- The wiping face of a floor robot's mop, one on each of two turning plates; 400,000 a year, plus spares.
- Datum: the plate's axis and its flat underside.
- The plate is 124 mm across. A collar in its middle, 32.3 mm in diameter at the underside and slightly tapered, stands 3.5 mm down from it.
- Water drips through 42 holes in the plate at 57.5 mm radius.
- The second mop turns the opposite way, 130 mm from this axis. No dry strip may remain between them.
- Pressed on the floor with about 3.5 N at 163 rpm; drive torque 0.3 N m.
- Runs along skirtings, which the hard plate must not touch.
- Owners pull it off by hand and wash it.

Two mops 130 mm apart leave no dry strip only if each is 130 mm across, so the pad's radius is 65 mm. That also puts 2 to 3 mm of soft edge outside the plate, which keeps the plate off the skirting.

The pad is a thick microfibre cloth. It soaks up the water that drips on it at 57.5 mm radius and spreads it. At 5 mm thick, it keeps the plate's collar 1.5 mm above the floor. Its centre hole of 32.4 mm fits closely round the collar, which centres a pad that is put on by feel. Hook-and-loop tape on the plate holds it over a wide area, and it peels off for washing.

Flat cloth needs no mould, so it is cut on a steel-rule die in one stroke. The die is heated, to fuse the fibre ends at the rim and the hole, which would otherwise fray in the wash. The rim has 90 shallow scallops, 1 mm deep.

The model, in CadQuery:

```python
"""Mop pad. z = 0 is its wiping face, on the floor; the plate's underside lies at z = 5."""

import math
import cadquery as cq


def polar(r, angle, about=(0, 0)):
    return about[0] + r * math.cos(math.radians(angle)), about[1] + r * math.sin(math.radians(angle))


PAD_R = 65
PAD_T = 5
PAD_LOOPS = 90

cloth = cq.Workplane("XY").moveTo(*polar(PAD_R - 1, 0))
for k in range(PAD_LOOPS):
    cloth = cloth.threePointArc(
        polar(PAD_R, 360 * (k + 0.5) / PAD_LOOPS),
        polar(PAD_R - 1, 360 * (k + 1) / PAD_LOOPS),
    )
cloth = cloth.close().moveTo(0, 0).circle(16.2).extrude(PAD_T)

result = cloth
```
